A water cannon changes from fog to jet when this part slides along the nozzle tube. Zero is the axis of the actuator's bolt, positive forward (mm).

- Nozzle tube: 49.85 across, with two O-rings of 3 mm cord that run between 24 and 52 over the stroke. The part is pushed on over them.
- Actuator: M6 cross bolt 52 above the tube's axis, rod 20 thick, 500 N, 20 stroke. The fixed cap round the rod is 29 across and comes as near as -22, over the part's rear end.
- Behind: a fixed collar, never nearer than -34.
- Front: a bell-mouthed ring with an M56 x 1.5 thread whose rear end seats at 69, and a rubber bumper that fits a 64 spigot from 61 to 83.
- Grit, spray and knocks.

It must not jam although it is pushed off centre. Yearly need: 500.

The push comes 52 mm off the axis, so the sleeve tends to tilt and bind. Its plain bore is 86 mm long. With that length it would jam only above a friction coefficient of 86 / (2 x 52) = 0.83, far more than a wet hard anodised bore has.

Lugs and tube in one piece make it a casting, and at 500 a year a sand casting in A356. The lugs are milled to 38 mm across with a 20.4 mm slot for the rod. The skirt behind them stays as cast at 71 mm; ahead of them the outside is turned to 69 mm, and to 64 mm for the bumper.

Both ends of the 50 mm bore open with a 15 degree cone, 3.5 mm long and rounded into the bore, so the O-rings are not cut when the sleeve goes on. The thread for the front ring ends at a shoulder, which sets the ring's place.

CAD program (build123d, mm):

```python
"""Sleeve. z runs forward along the nozzle tube's axis, y up; the actuator's bolt, the brief's zero, lies at z = 213."""

import math
from build123d import *

DRAFT = 1.2
EDGE = 0.5
BLEND = 2.5                               # of inside corners on castings
DRILL_POINT = 140
ROD_H = 52
FRONT_BOLT_AT = 213
LUG_W, LUG_CAST_W, LUG_SLOT, LUG_R, LUG_ROOT, LUG_FLOOR, LUG_M = 38, 41.5, 20.4, 8, 15, ROD_H - 11, 6
SLEEVE_AT = 188
SLEEVE_STEP = 230
BUMPER_AT = 274
SLEEVE_END = 296
THREAD_RELIEF = 3
CORE_D = 50
SLEEVE_D, SLEEVE_CAST_D, SLEEVE_NOSE_D, CLEVIS = 69, 71, 64, (11, 6, 13)     # the lugs' rear and front, and the slope of their ramp
SLEEVE_LEAD, SLEEVE_LEAD_ANGLE, SLEEVE_LEAD_R = 3.5, 15, 5     # ISO 3601-2 lead-in at each end of the bore that the O-rings run in: length, slope, and its round into the bore
RING_M = 56
RING_AT = 282


def tan(angle):
    return math.tan(math.radians(angle))


def axis_plane(at, along):
    return Plane(origin=at, z_dir=along)


def turn(outline, plane=Plane.XY, mode=Mode.ADD):
    """Revolves a closed outline of (diameter, z) about the plane's z axis."""
    with BuildSketch(Plane(plane.origin, x_dir=plane.x_dir, z_dir=-plane.y_dir), mode=Mode.PRIVATE) as half:
        Polygon(*[(d / 2, z) for d, z in outline], align=None)
    revolve(half.sketch, Axis(plane.origin, plane.z_dir), mode=mode)


def solid_of(outline):
    """Closes an outline on its axis."""
    return [(0, outline[0][1]), *outline, (0, outline[-1][1])]


def turned(outline, plane=Plane.XY):
    """A solid of revolution on its own."""
    with BuildPart(mode=Mode.PRIVATE) as body:
        turn(solid_of(outline), plane)
    return body.part


def drill(at, along, d, depth, tap=0, tap_depth=0, point=True):
    """A hole from at, with the drill's point; a tapped length is plain at the thread's diameter."""
    mouth = [(tap, 0), (tap, tap_depth), (d, tap_depth)] if tap else [(d, 0)]
    turn([(0, 0), *mouth, (d, depth), (0, depth + point * d / 2 / tan(DRILL_POINT / 2))], axis_plane(at, along), Mode.SUBTRACT)


def blended(*bodies, radius=BLEND):
    """The bodies as one casting, rounded where they meet."""
    with BuildPart(mode=Mode.PRIVATE) as casting:
        add(list(bodies))
        fillet(new_edges(*bodies, combined=casting.part), radius)
    return casting.part


def lug_block(at, rear, front, ramp=0):
    """The cast block from which a pair of lugs is milled; z is the nozzle tube's axis, y up."""
    with BuildPart(mode=Mode.PRIVATE) as block:
        height = ROD_H + LUG_R - LUG_ROOT
        toe = front + height * tan(ramp)
        with BuildSketch(Plane.XZ.offset(-LUG_ROOT), mode=Mode.PRIVATE) as foot:
            with Locations((0, at + (toe - rear) / 2)):
                Rectangle(LUG_CAST_W + 2 * height * tan(DRAFT), toe + rear + 2 * height * tan(DRAFT))
        extrude(-foot.sketch.face(), height, taper=DRAFT)
        if ramp:
            split(bisect_by=axis_plane((0, ROD_H + LUG_R, at + front), (0, tan(ramp), 1)), keep=Keep.BOTTOM)
        fillet(block.edges().filter_by(Axis.X).group_by(Axis.Y)[-1], LUG_R - 1)
    return block.part


def machine_lugs(plane, at):
    with BuildSketch(plane.offset(at - 16), mode=Mode.PRIVATE) as cuts:
        with Locations((0, LUG_FLOOR)):
            Rectangle(LUG_SLOT, 30, align=(Align.CENTER, Align.MIN))
            with Locations(*[(side * (LUG_W / 2 + 5), 0) for side in (1, -1)]):
                Rectangle(10, 30, align=(Align.CENTER, Align.MIN))
    extrude(cuts.sketch, 32, mode=Mode.SUBTRACT)
    drill(plane.from_local_coords((-LUG_W / 2, ROD_H, at)), plane.x_dir, LUG_M + 0.1, LUG_W, point=False)


def female_thread(d, start, end):
    """A nozzle thread with its mouth at start and its relief at end."""
    way = math.copysign(1, end - start)
    return [(d + 1, start), (d, start + way * EDGE), (d, end - way * THREAD_RELIEF), (d + 0.6, end - way * THREAD_RELIEF), (d + 0.6, end)]


def sleeve_outline():
    """The turned part of the outside, ahead of the lugs."""
    return [(SLEEVE_CAST_D, SLEEVE_STEP), (SLEEVE_D, SLEEVE_STEP + 1), (SLEEVE_D, BUMPER_AT - EDGE), (SLEEVE_D - 2 * EDGE, BUMPER_AT), (SLEEVE_NOSE_D, BUMPER_AT),
            (SLEEVE_NOSE_D, SLEEVE_END - 1), (SLEEVE_NOSE_D - 2, SLEEVE_END)]


SLEEVE_MOUTH = CORE_D + 2 * SLEEVE_LEAD * tan(SLEEVE_LEAD_ANGLE)


def sleeve_bore():
    return [(SLEEVE_MOUTH, SLEEVE_AT), (CORE_D, SLEEVE_AT + SLEEVE_LEAD), (CORE_D, RING_AT - SLEEVE_LEAD), (SLEEVE_MOUTH, RING_AT),
            *female_thread(RING_M, SLEEVE_END, RING_AT)[::-1]]


def with_clevis(outline):
    return blended(turned(outline), lug_block(FRONT_BOLT_AT, *CLEVIS))


with BuildPart() as sleeve:
    add(with_clevis([(SLEEVE_CAST_D - 3, SLEEVE_AT), (SLEEVE_CAST_D, SLEEVE_AT + 1.5), *sleeve_outline()]))
    turn(solid_of(sleeve_bore()), mode=Mode.SUBTRACT)
    fillet(sleeve.edges(Select.LAST).filter_by(GeomType.CIRCLE).group_by(SortBy.RADIUS)[0], SLEEVE_LEAD_R)
    machine_lugs(Plane.XY, FRONT_BOLT_AT)

result = sleeve.part
```
